The left knee and shin of a massage chair's client rest on a padded board that also bridges the chair's two leg frames. Datum: a point on its underside directly above the rear hinge. The hinge bracket has two M6 screws 25 mm forward, 15 mm to each side. A skid and a hook take further M6 screws, straight ahead at 109 mm and 391 mm. The skid rests on the front leg frame 365 mm ahead. The shin lies turned 3.5° outward towards the front and needs support from about 50 mm behind the datum to 420 mm ahead, at least 140 mm wide. The chair's upright stands about 115 mm to the right. When climbing on, the client may kneel with all 1,200 N midway between hinge and skid. Foam and a stapled cover go on it. 3,000 a year.

This board is a beam. 1,200 N in the middle of a 365 mm span makes 1,200 x 365 / 4 = 110 Nm. In birch plywood 15 mm thick and about 153 mm wide, the stress is 19 MPa. At 9 mm it would be 53 MPa, too close to what the material can bear. The face grain runs lengthwise, along the bending.

The outline is 497 mm long and widens from 150 mm at the heel to 157 mm at the knee. It reaches about 61 mm behind the hinge and 435 mm ahead.

The outline follows the shin, but the screws follow the hinge and hook, which point straight ahead. So the four holes are skewed on the board: the foremost lies 24 mm to the right of its centre line. All are 8 mm through holes for tee nuts driven in from above. The router cuts holes and outline in one setting, and the lower edge is rounded to 6 mm for the cover.

The model, in CadQuery:

```python
"""Near shin board, for the client's left leg.

The origin is on the board's centre line, 0.8 mm behind its heel end and 1.3 mm below its underside.
The knee end points to -x, the client's right is +y, and z points up to the foam.
The brief's datum, above the hinge, is at (-62.1, -0.2, 1.3).
"""

from math import cos, radians, sin
import cadquery as cq

TUBE = 20
PLAY = 0.3
SPINE_LEAN, STRUT_LEAN = 25, 13.5
REAR_BOW = 205
PIVOT_AT = 773
PIVOT_OFF = 35
SHIN_Y, SHIN_TOE, SHIN_HEEL, SHIN_IN = 130, 3.5, 62, 4
EAR = 16
BRACKET_SCREW = 25
SHIN_HOLES = 30
HOOK_SCREW = 16
KEEPER_L = 250
SHIN = ((400, 6), (38, 83.5), (418, 0), (38, 84.5))
CLOTH = 0.8
BACKING = 0.5
TEE_HOLE = 8
SHIN_BOARD = 15
BOARD_AT, BOARD_R = CLOTH + BACKING, 6
SIDES = (-1, 1)  # near, far
strut = cq.Plane(cq.Location((-PIVOT_OFF, 0, PIVOT_AT), (0, SPINE_LEAN + STRUT_LEAN, 0)))  # on the spine
shin_on_strut = strut.toLocalCoords(cq.Vector(0, 0, REAR_BOW + TUBE / 2 + EAR))
HOOK_AT = -shin_on_strut.x - TUBE / 2 - PLAY
side = SIDES[0]
shin_pad = cq.Plane(cq.Location((SHIN_HEEL, side * (SHIN_Y - SHIN_IN), EAR), (0, 0, -side * SHIN_TOE)))
KEEPER_HOLES = (-HOOK_SCREW, KEEPER_L + HOOK_SCREW)
shin_screws = [(-BRACKET_SCREW, k * SHIN_HOLES / 2) for k in SIDES] + [(HOOK_AT + x, 0) for x in KEEPER_HOLES]
holes = [shin_pad.toLocalCoords(cq.Vector(x, side * SHIN_Y + y, 0)).toTuple()[:2] for x, y in shin_screws]


def outline(workplane, rows, inset=0):
    # one half, as the middle and end point of each row
    x, y, heading = -inset, 0, 90
    half = [(x, y)]
    for size, turn in rows:
        h = radians(heading)
        if turn:
            r = size - inset * turn / abs(turn)
            cx, cy = x - r * sin(h), y + r * cos(h)
            for a in (h + radians(turn) / 2, h + radians(turn)):
                half.append((cx + r * sin(a), cy - r * cos(a)))
        else:
            half.append((x + size / 2 * cos(h), y + size / 2 * sin(h)))
            half.append((x + size * cos(h), y + size * sin(h)))
        (x, y), heading = half[-1], heading + turn

    # the closing arc is centred on the x axis
    h = radians(heading)
    r = y / abs(cos(h))
    tail = (x - r * sin(h) - r, 0)

    # all the way round, from the end of the first arc
    upper = half[2:]
    lower = [(px, -py) for px, py in reversed(upper)]
    points = upper + [tail] + lower + [half[0], upper[0]]
    turns = [turn for _, turn in rows[1:]]
    bends = turns + [1] + turns[::-1] + [1]

    face = workplane.moveTo(*points[0])
    for bend, middle, end in zip(bends, points[1::2], points[2::2]):
        face = face.threePointArc(middle, end) if bend else face.lineTo(*end)
    return face.close()


thick = SHIN_BOARD
base = cq.Workplane("XY", origin=(0, 0, BOARD_AT))

part = outline(base, SHIN, CLOTH).extrude(thick).faces("<Z").edges().fillet(BOARD_R)
tee_holes = (
    cq.Workplane("XY", origin=(0, 0, BOARD_AT - 1))
    .pushPoints(holes)
    .circle(TEE_HOLE / 2)
    .extrude(thick + 2)
)

result = part.cut(tee_holes)
```
